A gripper comes down on four bands to fetch a storage bin and may arrive up to 5 mm off centre. A pin at each of its corners finds the bin's corner and leads the gripper into place before it lands.

From the pin's axis and its upper mounting face:
- The bin's recessed corner has two walls, each 9 mm inward from the axis. Its rim is 17 mm below the mounting face once the gripper has landed.
- When hoisted, the pin runs up between rails 9 and 10 mm outward from the axis.
- The pin should enter the corner at least 50 mm before landing.
- Above it is an aluminium bar with an M8 thread on the axis.
- Side load at the tip: 40 N. It rubs on plastic and on aluminium, without grease.
- Four to a gripper, 4,000 a year.

A pin that rubs dry on plastic and aluminium thousands of times should be acetal. It is round, so it is turned from bar.

At 15 across it leaves 1.5 mm to the bin's walls and at least as much to the rails. It is 84 long, so it reaches 67 mm below the rim at landing and has found the corner well before. The last 27 mm taper to a tip 5 across with a rounded end. The tip clears the walls by 6.5 mm, more than the 5 mm the gripper may be off. A large radius blends the taper into the shank, so there is no edge to catch on the rim.

An M8 hole 20 deep takes a stud from the bar. Bending is worst at its mouth: 40 N x 84 mm on a 15 mm section with an 8 mm hole is 11 MPa, low for acetal.

The part in FreeCAD (millimetres):

```python
"""Guide."""

import math

import FreeCAD as App
import Part
from FreeCAD import Vector

PIN_D = 15
PIN_L = 84


def outline(*corners):
    """A closed face in the XZ plane. A corner is (x, z) or (x, z, radius)."""
    points = [Vector(c[0], 0, c[1]) for c in corners]
    spans = []
    for i, c in enumerate(corners):
        p = points[i]
        if len(c) == 2:
            spans.append([p])
            continue
        radius = c[2]
        u = (points[i - 1] - p).normalize()
        v = (points[(i + 1) % len(points)] - p).normalize()
        half = u.getAngle(v) / 2
        tangent = radius / math.tan(half)
        middle = (u + v).normalize() * (radius / math.sin(half) - radius)
        spans.append([p + u * tangent, p + middle, p + v * tangent])

    edges = []
    for i, span in enumerate(spans):
        edges.append(Part.LineSegment(spans[i - 1][-1], span[0]).toShape())
        if len(span) == 3:
            edges.append(Part.Arc(*span).toShape())
    return Part.Face(Part.Wire(edges))


def turned(*profile):
    """Revolves a half section of (radius, z) corners about z."""
    return outline(*profile).revolve(Vector(0, 0, 0), Vector(0, 0, 1), 360)


r = PIN_D / 2
guide = turned((0, 0), (r, 0), (r, -57, 60), (2.5, -PIN_L, 2), (0, -PIN_L))
guide = guide.cut(Part.makeCylinder(8 / 2, 20, Vector(0, 0, -20)))

result = guide
Part.show(result)
```
